Behind the plastic rear wall of a refrigerated chamber, an 8 mm refrigerant tube zigzags in eleven level runs, 100 mm apart, from 560 to 1,560 mm above the floor; its two upright tails stand 195 mm either side of the cabinet's middle. We need the part that lies between tube and wall and spreads the cold over the wall, which takes in about 50 W on average before door openings. Two screw posts have 20 mm heads, 2 mm thick, lying against the back of the wall, one on the middle line at 1,099 mm and one 90 mm to the right at 837 mm; the part must stay within 210 mm of the middle and between 380 and 1,585 mm high, it is buried in foam for life, and 3,000 are needed a year.

The tube touches the wall only along lines, so the part has to carry heat sideways from the spaces between its runs. A flat aluminium sheet does this at little thickness. It measures 410 x 1,100 mm, which covers every run and both tails where they pass the runs.

At 0.5 mm thick, the point midway between two runs is about 1.2 K warmer than the tube: 50 W / 0.45 m² = 111 W/m², and 111 x 0.05² / (2 x 225 x 0.0005) = 1.2 K. Steel of the same thickness conducts about a quarter as well and would leave some 5 K.

The two holes are 22 mm across, 1 mm clear all round the post heads, so the sheet lies flat on the wall instead of riding up on them. There are no bends, and the outline and holes are cut in one pass.

The part in CadQuery (millimetres):

```python
"""Evaporator sheet, drawn flat as seen from the chamber: x from the cabinet's middle, y up from the floor."""

import cadquery as cq

FAN_Z = 1660
GUIDE_SCREWS = [(0, 1099), (90, 837), (-150, FAN_Z), (150, FAN_Z)]
EVAP_W, EVAP_Z, EVAP_T = 410, (480, 1580), 0.5

sheet = (
    cq.Workplane("XY")
    .center(0, sum(EVAP_Z) / 2)
    .rect(EVAP_W, EVAP_Z[1] - EVAP_Z[0])
    .extrude(EVAP_T)
)
holes = cq.Workplane("XY").pushPoints(GUIDE_SCREWS[:2]).circle(11).extrude(EVAP_T)

result = sheet.cut(holes)
```
